A hollow robot drive needs a piece between its gear's output ring and the link it turns, passing on up to 100 N m. Take the ring's face as datum: the ring is 70 mm outside and 53 mm inside, with sixteen M3 threads 7 mm deep and a 3.2 mm dowel hole on a 62 mm circle; the link has a 70 mm H7 pilot 2.5 mm deep and a 6 mm web, through which M3×16 screws come, with a 3.2 mm dowel hole to match. Inside the ring, a 16 mm shaft ends 2.3 mm behind the datum and turns at 3,000 rpm, and a nut on it starts at 5.5 mm; grease must stay in by a 16×22×3 mm shaft seal, and an 11.1 mm tube for wires, its end turned to 10.03 mm, must be held on the axis. Two drives in each arm take 1,000 a year.

The piece has to centre four things on one axis: link, gear ring, seal and tube. It is therefore turned, from 6061-T6.

The disc is 4 mm thick. With the link's 6 mm web, a 16 mm screw then has 6 mm in the gear's 7 mm threads. Its 70 mm rim fits the link's pilot, and a 53 mm spigot, 2 mm high, fits the gear ring. Flange sealant between disc and ring keeps the grease out of the joint and its screw holes.

At 100 N m the faces must carry 100,000 / 31 = 3.2 kN. Sixteen screws at 2.5 kN each and a friction of 0.12 hold 4.8 kN. A hole reamed for a press fit takes a 3 mm dowel, which fixes the angle to within 0.2° at each neighbour.

The seal sits in a 27 mm boss, 4.8 mm high, which stays 0.7 mm short of the nut. Below the seal a 10 mm H7 bore, 5.8 mm long, takes the tube as a press fit.

CAD program (FreeCAD, mm):

```python
"""Output flange 20. The gear ring's face, the brief's datum, lies at z = -29; z runs from the link into the gear."""

import math
import FreeCAD as App
import Part
from FreeCAD import Vector

LEAD_IN = 0.5
FIT = 0.01
DOWEL_SEAT = 2.98
TUBE_END = 10
SEAL_OD, SEAL_WIDE, SEAL_BOSS, SEAL_BOSS_HIGH = 22, 3, 27, 4.8
PILOT = 2
OUTPUT_T = 4

ring, length, ring_bore = 70, 29, 53
out_pcd, out_bolts = 62, 16
output_z = -length - OUTPUT_T
seal_z = -length + SEAL_BOSS_HIGH - SEAL_WIDE


def polar(r, turn):
    return r * math.cos(math.radians(turn)), r * math.sin(math.radians(turn))


def circle_of(pcd, count, start=0):
    return [polar(pcd / 2, start + 360 * k / count) for k in range(count)]


def holes(z, points, d, depth):
    """A pattern of holes that start at z and run down."""
    return [Part.makeCylinder(d / 2, depth, Vector(x, y, z - depth)) for x, y in points]


def turned(profile):
    """A ring or disc from its half section, given as (diameter, z)."""
    points = [Vector(d / 2, 0, z) for d, z in profile]
    face = Part.Face(Part.makePolygon(points + points[:1]))
    return face.revolve(Vector(0, 0, 0), Vector(0, 0, 1), 360)


def broken(profile):
    """A half section with its chamfers: a third number at a corner is the chamfer's leg."""
    out = []
    for k, (d, z, *leg) in enumerate(profile):
        if not leg:
            out.append((d, z))
            continue
        for d1, z1, *_ in (profile[k - 1], profile[(k + 1) % len(profile)]):
            share = leg[0] / math.hypot((d1 - d) / 2, z1 - z)
            out.append((d + (d1 - d) * share, z + (z1 - z) * share))
    return out


def output_dowel():
    return [polar(out_pcd / 2, 180 / out_bolts)]


def output_flange_profile():
    """Pilots for the link and for the gear's ring, and seats for the shaft seal and the tube."""
    face, top = -length, -length + SEAL_BOSS_HIGH
    return broken([(ring - FIT, output_z, 0.4), (ring - FIT, face), (ring_bore - FIT, face), (ring_bore - FIT, face + PILOT, LEAD_IN), (SEAL_BOSS, face + PILOT),
                   (SEAL_BOSS, top), (SEAL_OD, top, 0.3), (SEAL_OD, seal_z), (TUBE_END, seal_z, 0.2), (TUBE_END, output_z, 0.4)])


def output_flange_holes():
    return holes(-length, circle_of(out_pcd, out_bolts), 3.4, OUTPUT_T) + holes(-length, output_dowel(), DOWEL_SEAT, OUTPUT_T)


profile = output_flange_profile()
patterns = output_flange_holes()

result = turned(profile).cut(patterns)
Part.show(result)
```
